A scraper head must unbolt from the end of its telescopic arm. This is the head's half of that joint.

- The arm ends in a flat plate of 127 × 177.8 mm with four M12 threads at y = ±42 and z = ±66 mm from its centre.
- On the other side, a tube of 101.6 mm outside diameter is welded on, centred.
- M12 socket screws, with heads of 18 mm, go in from the tube's side.
- Worst load: the arm stalls with 15 kN along its axis while the head is caught 435 mm off-centre in y and 162 mm in z. That bends the joint with 6.5 kN m one way and 2.4 kN m the other.
- Wet with sea water, and knocked by falling shells.
- Two per machine, six a year.

The flange copies the arm's end plate, 127 × 177.8 mm, so nothing stands proud to catch debris. It is laser-cut from 12.7 mm S355 with four 13.5 mm holes. They lie 78 mm from the centre, which leaves 18 mm between screw head and tube for the weld and the key.

In a stall the joint tips about its long edge. After the 15 kN push is taken off, (6.5 kN m − 15 kN × 63.5 mm) / 105.5 mm leaves about 53 kN on the two far screws, or 26 kN each. The offset in z adds 2.4 kN m / 155 mm = 15.5 kN to two screws, 8 kN each, so the worst one takes about 34 kN. M12 screws of class 8.8 hold that.

The plate bends between screw and weld. With a 6 mm weld leg the lever is 21 mm, and over a 72 mm wide strip the stress is about 370 MPa. That is just past the yield of S355, so after such a stall the flange has to be checked for a bend at that screw. A 50 mm hole in the middle lies inside the tube.

The part in CadQuery (millimetres):

```python
"""Neck flange."""

import cadquery as cq

T6 = 6.35
T13 = 12.7
CLEAR = {3: 3.4, 6: 6.6, 8: 9, 10: 11, 12: 13.5, 16: 17.5, 20: 22}  # clearance holes
BOTH = (1, -1)


def corners(a, b):
    return [(i * a, j * b) for i in BOTH for j in BOTH]


PAD_GAP = 19.05
ARM_W, ARM_H = 177.8, 228.6
SLIDE_W, SLIDE_H = ARM_W - 2 * T6 - 2 * PAD_GAP, ARM_H - 2 * T6 - 2 * PAD_GAP
NECK_BOLTS = corners(42, 66)

t = T13
screw_hole = CLEAR[12]

result = (
    cq.Workplane("YZ")
    .rect(SLIDE_W, SLIDE_H)
    .extrude(t)
    .edges("|X")
    .fillet(2 * T6)
    .cut(cq.Workplane("YZ").pushPoints(NECK_BOLTS).circle(screw_hole / 2).extrude(t))
    .cut(cq.Workplane("YZ").circle(50 / 2).extrude(t))
)
```
